This contact receives the car's 3 mm pilot pin in a portable charging connector and passes a 12 V, 10 mA signal to a 0.5 mm² stranded core. Measured from the connector's rim, its housing has a 3.4 mm pin hole that ends at 21.5 mm, a bore widening from 5.1 to 5.5 mm, a ledge at 42 mm, and a 6.6 mm counterbore closed at 47 mm by a plate with a 3.6 mm hole, which is slid over the wired contact from behind. Of seven contacts this one must touch last and part first, and the one before it starts at 18 mm; the whole connector may take 100 N to push in, so about 14 N here, most nights, and rain that enters at the front must not get past into the handle. We need 20,000 a year.

The contact must spring on a pin and carry a signal, so I turn it from phosphor bronze and silver plate it. Its mouth lies 22 mm deep, 4 mm behind the next contact, so the pilot makes last and breaks first.

The bore is 2.88 mm, 0.12 mm under the pin, and two crossed slits make four fingers that each give way by 0.06 mm. Walls of 0.81 mm and slits 18 mm long keep them soft. As simple cantilevers they press with about 0.4 N each at the mouth, and more as the pin goes deeper, to be tested. The 4.5 mm body leaves 0.3 mm round the mouth, so the fingers can spread.

A 6.4 mm collar fills the space from 42 to 47 mm: the ledge stops it when the pin is pulled, the plate when it is pushed. Its groove has a 5 mm root for a 5 x 1 O-ring, which the counterbore squeezes to 0.8 mm, or 20%.

The crimp barrel is 2.8 mm across. That leaves 0.4 mm all round in the plate's hole for the crimp to spread.

CAD program (CadQuery, mm):

```python
"""Signal socket."""

import cadquery as cq

COLLAR_Z = 42
COLLAR_END = 47
BARREL_END = 60
SIGNAL = dict(mouth=22, body=4.5, bore=2.88, slit=18, collar=6.4, root=5, cord=1, barrel=2.8, wire=1.2)
SLIT_W = 0.6
CRIMP_DEPTH = 7


def turned(*points):
    """A solid of revolution about z, from (diameter, z) points."""
    return (
        cq.Workplane("XZ")
        .polyline([(d / 2, z) for d, z in points])
        .close()
        .revolve(360, (0, 0), (0, 1))
    )


def socket_groove(size):
    return [(COLLAR_Z + COLLAR_END) / 2 + s * 2 * size["cord"] / 3 for s in (-1, 1)]


def socket_bore(size):
    """(diameter, z) from the mouth to the floor."""
    mouth, bore, floor = size["mouth"], size["bore"], size["mouth"] + size["slit"] + 1.5
    return [(bore + 0.8, mouth), (bore, mouth + 0.4), (bore, floor)]


size = SIGNAL

mouth, body, collar, root = size["mouth"], size["body"], size["collar"], size["root"]
groove, bore = socket_groove(size), socket_bore(size)

socket = turned(
    *bore[::-1],
    (body, mouth),
    (body, COLLAR_Z),
    (collar, COLLAR_Z),
    (collar, groove[0]),
    (root, groove[0]),
    (root, groove[1]),
    (collar, groove[1]),
    (collar, COLLAR_END),
    (size["barrel"], COLLAR_END),
    (size["barrel"], BARREL_END),
    (0, BARREL_END),
    (0, bore[-1][1] + 0.3 * size["bore"]),
)
socket = socket.faces(">Z").workplane(origin=(0, 0, BARREL_END)).hole(size["wire"], CRIMP_DEPTH)

slits = cq.Workplane("XY", origin=(0, 0, mouth))
socket = socket.cut(slits.box(collar, SLIT_W, size["slit"], centered=(True, True, False)))
socket = socket.cut(slits.box(SLIT_W, collar, size["slit"], centered=(True, True, False)))

result = socket
```
